We need the anchor for one stud of a diving housing's front window. Six sit round the hull, so 60 a year.

Datum: the hull's axis and its front end face. The hull is a PVC pipe, 140 mm outside, 121.5 mm bore at the mouth; leave at least 3.5 mm of its wall. The M4 stud lies 75 mm from the axis, parallel to it, and ends 20 mm behind the face. The window's acrylic flange lies 2.5 mm ahead of the face. A ring of 140 mm outside diameter fills that gap, but doesn't reach the stud.

A wing nut is tightened by hand with up to 1 N m, or about 1.25 kN of pull. The stud must not come out with the nut. Sea water all round. Other fittings start 30 mm behind the face.

The hull is PVC, so a PVC lug can be solvent-cemented into a round seat in its wall, with no screw near the air space. It is turned from rod.

- Body 20 mm across, 26 long. Its seat leaves 4.2 mm of pipe wall. About 20 mm of its circumference is cemented, over the 22.5 mm between its chamfered front edge and its rounded rear edge, so the shear under the whole pull is 1250 / (20 · 22.5) = 2.8 MPa.
- A 9 mm nose stands 2.5 mm proud and meets the flange. Without it, the nut would bend the acrylic over the gap. It clears the ring by 0.5 mm.
- The nose must also spare the cement. The stud lies 8.5 mm outside the middle of the cemented arc, which is 16.7 mm wide, so the whole pull would peel the lug off at its rear with 6 · 1250 · 8.5 / (16.7 · 22.5²) = 7.5 MPa. That is more than the 6 MPa or so that solvent cement can be trusted with. A nose that touches the flange takes much of the nut's push straight back into the lug. So while the cement sets, an M4 screw draws each nose against a flat plate that lies on the ring. The ring still takes a share, so each nut is tightened once to 1 N m before the first dive, to prove the joint.
- The stud has 22.5 mm of M4 thread: 1250 / (π · 4 · 22.5) = 4.4 MPa, low enough for plastic. The hole is blind.
- An M3 cross hole, 17 mm behind the face, takes a set screw that locks the stud.
- The rear edge is rounded by 3 mm.

CAD program (build123d, mm):

```python
"""Lug. The origin lies on the stud's axis, level with the hull's front end face; Z points aft, and X away from the hull's axis."""

from build123d import *

GRUB = 3
PITCH = {3: 0.5, 4: 0.7, 5: 0.8, 6: 1.0}  # ISO 261 coarse
SEAT_T = 2.5
STUD = 4
LUG_D, LUG_L, LUG_NOSE, LUG_STUD_END, LUG_LOCK_Z = 20, 26, 9, 20, 17
LUG_OUTSIDE = [(LUG_NOSE, -SEAT_T), (LUG_NOSE, 0), (LUG_D - 1, 0), (LUG_D, 0.5), (LUG_D, LUG_L, 3)]


def outline(points, plane=Plane.XY):
    """A face through points (u, v) or (u, v, corner radius)."""
    with BuildSketch(plane) as sketch:
        with BuildLine():
            Polyline([p[:2] for p in points], close=True)
        make_face()
        for u, v, r in (p for p in points if len(p) > 2):
            fillet(sketch.vertices().sort_by_distance((u, v, 0))[0], r)
    return sketch.sketch


def half_section(outside, inside=None):
    """The face that a turned piece is revolved from; without an inside it reaches the axis."""
    inside = inside or [(0, outside[0][1]), (0, outside[-1][1])]
    return outline([(d / 2, *rest) for d, *rest in outside + inside[::-1]], Plane.XZ)


def bore(d, start, end, plane=Plane.XY, at=((0, 0),)):
    """Flat-bottomed holes along the plane's normal."""
    with BuildSketch(plane.offset(start)) as holes:
        with Locations(*at):
            Circle(d / 2)
    extrude(holes.sketch, amount=end - start, mode=Mode.SUBTRACT)


def tap_depths(size, screw_in, pitch=None):
    """How deep a blind hole is tapped and drilled for a screw that goes so far in."""
    pitch = pitch or PITCH[size]
    return screw_in + 1.5 * pitch, screw_in + 3 * pitch


def tapped(size, screw_in, mouth, pitch=None):
    """A blind tapped hole that goes down from the plane mouth."""
    core = size - (pitch or PITCH[size])
    thread, drill = tap_depths(size, screw_in, pitch)
    contour = [(0, -drill - 0.3 * core), (core, -drill), (core, -thread), (size, -thread), (size, 0), (0, 0)]
    revolve(mouth.location * outline([(d / 2, z) for d, z in contour], Plane.XZ), Axis(mouth.origin, mouth.z_dir), mode=Mode.SUBTRACT)


def forward(z, x=0, y=0):
    return Plane((x, y, z), x_dir=(-1, 0, 0), z_dir=(0, 0, -1))


with BuildPart() as lug:
    revolve(half_section(LUG_OUTSIDE), Axis.Z)
    tapped(STUD, LUG_STUD_END + SEAT_T, forward(-SEAT_T))
    bore(GRUB, 0, LUG_D, Plane.YZ, at=[(0, LUG_LOCK_Z)])  # a set screw locks the stud

result = lug.part
```
